A cooktop's strongest burner needs a 3,000 BTU/h centre flame and a 17,000 BTU/h ring, lit by one electrode. The datum is the centre axis at the level of two cup rims, which have 24 mm bores 49 mm apart, one on the axis and one behind; injectors below blow gas and air up into them. A 42 mm cap closes the centre 20 mm up, its 31.4 mm locating plug reaching 1.5 mm down, and a ring cap, 72 mm inside and 126 mm outside, closes the ring 24 mm up, its locating rib reaching 1.5 mm down. The 7 mm electrode stands 29 mm in front of the axis. The pan lies 5 mm below the datum, the part reaches 250 °C, and 3,000 are made a year.

Two flames with one ignition point make the ring's lighting the hard part. I join a centre crown and a ring trough on one 4 mm floor, with a tapered mixing tube under each: throat 6.6 mm for the centre, 14.8 mm for the ring.

The centre burns at 16 slots under its cap, 3 mm deep and 1.6 mm wide at the top, 68 mm² in all. The cap's plug hangs 1.5 mm deep and has 1.3 mm of play each way in the crown. If the slots were no deeper than the plug, a cap pushed forward would shut the one at the electrode, and gas could flow unlit. At 3 mm, 1.5 mm stays open below the plug wherever the cap sits. The ring has two rows of 39 holes of 2.5 mm: 383 mm² for 4.98 kW, or 13 W/mm². In the fortieth place, just in front of the electrode, a canal about 6 mm wide crosses the ring. Its walls stop 1.2 mm below the cap's rib, so gas weeps along it and should carry the flame outward. That needs a test.

Three 10 mm holes between crown and ring let air up, and one of them also takes the electrode. Brass CC754S melts far above casting aluminium. It is cast in a metal die with drafted walls; the round holes are drilled.

The part in CadQuery (millimetres):

```python
"""Dual head."""

import math

import cadquery as cq

CUP_BORES = {"Large": 12, "Medium": 12.6, "Small": 13.2}  # radii; a smaller head has a larger spigot, and enters no larger burner's cup
CAPS = {"Large": (46, 36), "Medium": (35, 24), "Small": (21, 14)}  # radius, ports
DUAL_CROWN = 20
DUAL_RING = 24
DUAL_IN = 36
DUAL_OUT = 63
DUAL_FEED = 49
DUAL_PORTS = (16, 40)
PORT_D = 2.5
SPIGOT_H = 1.5
CANAL_W, CANAL_SLIT, SIMMER_THROAT = 6, 1.2, 6.6  # the canal carries the flame from the centre through the outer ring
AIR_D = 10
SPARK_OFF = 8  # electrode beyond its cap


def turned(points, radius=0, corners=()):
    """A profile of (radius, z) revolved about z, with the listed corners rounded."""
    section = cq.Sketch().polygon([*points, points[0]])
    for k in corners:
        section = section.reset().vertices(cq.selectors.NearestToPointSelector((*points[k], 0))).fillet(radius)
    return cq.Workplane("XZ").placeSketch(section.reset()).revolve(360, (0, 0, 0), (0, 1, 0))


def trapezoid(width, height, angle):
    """Corners of a trapezoid with its long side on the x axis; a negative height hangs it below."""
    inset = abs(height) / math.tan(math.radians(angle))
    return [(-width / 2, 0), (width / 2, 0), (width / 2 - inset, height), (inset - width / 2, height)]


def flame_ports(r, top, count, width, deep=5):
    """Slots in a burner's crown, which the cap roofs."""
    slot = cq.Workplane("YZ", origin=(0, 0, top)).polyline(trapezoid(width + 0.6, -deep, 86.5)).close().extrude(7).val()
    return cq.Workplane("XY").polarArray(r - 6, 0, 360, count).eachpoint(lambda place: slot.moved(place))


def dual_casting():
    r, spigot, slit = CAPS["Small"][0], CUP_BORES["Large"] - 0.3, DUAL_RING - SPIGOT_H - CANAL_SLIT
    body = turned([(0, 0), (DUAL_OUT + 4, 0), (DUAL_OUT + 3.9, 5), (DUAL_OUT, 5), (DUAL_OUT - 0.8, DUAL_RING), (DUAL_OUT - 4, DUAL_RING), (DUAL_OUT - 4.8, 4),
                   (DUAL_IN + 4.8, 4), (DUAL_IN + 4, DUAL_RING), (DUAL_IN + 0.8, DUAL_RING), (DUAL_IN, 4), (r, 4), (r - 0.8, DUAL_CROWN), (r - 4, DUAL_CROWN),
                   (r - 4.7, 4), (0, 4)], 1.5, [3, 6, 7, 10, 11, 14])
    for y, throat in ((0, SIMMER_THROAT / 2), (DUAL_FEED, 7.4)):  # a venturi for each flame
        body = body.union(turned([(0, -10), (spigot - 0.3, -10), (spigot, 0), (0, 0)]).translate((0, y, 0)))
        body = body.cut(turned([(0, -10), (8.5, -10), (7.7, -2), (throat, 0), (throat + 0.3, 7), (0, 7)]).translate((0, y, 0)))
    # twice as deep as the cap's plug, which can lie against the crown
    body = body.cut(flame_ports(r, DUAL_CROWN, DUAL_PORTS[0], 1, 3))
    # the canal's walls; gas weeps over them along their whole length
    walls = (
        cq.Workplane("XZ", origin=(0, -(DUAL_IN + 2), 3))
        .polyline(trapezoid(CANAL_W + 7.5, slit - 3, 88))
        .close()
        .extrude(DUAL_OUT - DUAL_IN - 4)
    )
    canal = (
        cq.Workplane("XZ", origin=(0, -(DUAL_IN - 1), DUAL_RING))
        .polyline(trapezoid(CANAL_W, -(DUAL_RING - 5), 88))
        .close()
        .extrude(DUAL_OUT - DUAL_IN + 2)
    )
    return body.union(walls).cut(canal)


part = dual_casting()

# the first takes the electrode
part = part.cut(cq.Workplane("XY").polarArray(CAPS["Small"][0] + SPARK_OFF, -90, 360, 3).circle(AIR_D / 2).extrude(5))

step = 360 / DUAL_PORTS[1]
for row in (1, 2):
    port = cq.Workplane("YZ", origin=(0, 0, DUAL_RING - 5 * row)).circle(PORT_D / 2).extrude(-7).val()
    ports = (
        cq.Workplane("XY")
        .polarArray(DUAL_OUT, -90 + step, 360 - 2 * step, DUAL_PORTS[1] - 1)  # the canal takes the place of the first
        .eachpoint(lambda place: port.moved(place))
    )
    part = part.cut(ports)

result = part
```
